Two limit pointers of a vacuum gauge turn on this stud. Moving one by hand must not drag the other, and both take their current from it, 1 A in all.

Depths run rearward from the back of the carrying plate, which is 1 mm thick with a 3.3 mm hole. The pointers are 0.8 mm thick with 4.15 mm bores; the low one lies from 0.7 to 1.5 mm, the high one from 2.1 to 2.9 mm. Friction holds each at its setting: a wave washer, 0.7 mm high at 10 N, fills the space between plate and low pointer, and another sits behind the high pointer. That second one rests on a 0.5 mm shim and a 0.6 mm retaining clip for a 3.2 mm groove.

A 2 mm ceramic axle passes through the stud and ends 0.4 mm in front of the plate; the stud steadies it. Plastic hubs on that axle begin at 5.4 mm. In front of the plate, 0.8 mm is free within 5 mm diameter. -60 to +60 °C, 10,000 a year.

To keep the pointers independent, each needs a fixed face to rub on. A collar 7.5 mm wide and 0.6 mm thick fills the gap between them exactly, and the two wave washers press them against it from either side. Turning one pointer then moves nothing that touches the other.

The stud is turned from nickel silver, which conducts bare and is ductile enough to stake. Its journals are 4 mm, with 0.15 mm play in the pointers. A 3.2 mm shank goes through the plate, and its end is spread to 4.2 mm, 0.5 mm high, within the free space in front.

The bore is 2.1 mm right through, so it supports the axle near its front end.

The clip's groove is 0.65 mm wide. The hubs leave only 0.6 mm of stud beyond it, which is short, but the clip carries just 10 N: 10 / (π x 3.2 x 0.6) = 1.7 MPa in shear. The wall under the groove is 0.55 mm.

The model, in CadQuery:

```python
"""Stud. Its rear end is at z = 0 and z runs forward; the back of the carrying plate is at z = 5.3."""

import cadquery as cq

AXLE_SEAT = 2.1
WAVE_GAP = 0.7
SHIM_T = 0.5
SET_T = 0.8
STUD = [(4, 0.6), (3.2, 0.65), (4, SHIM_T + WAVE_GAP + SET_T - 0.05), (7.5, 0.6), (4, SET_T + WAVE_GAP), (3.2, 1), (4.2, 0.5)]

steps = STUD
bore = AXLE_SEAT

body = cq.Workplane("XY")
for d, length in steps:
    body = body.circle(d / 2).extrude(length).faces(">Z").workplane()

result = body.hole(bore)
```
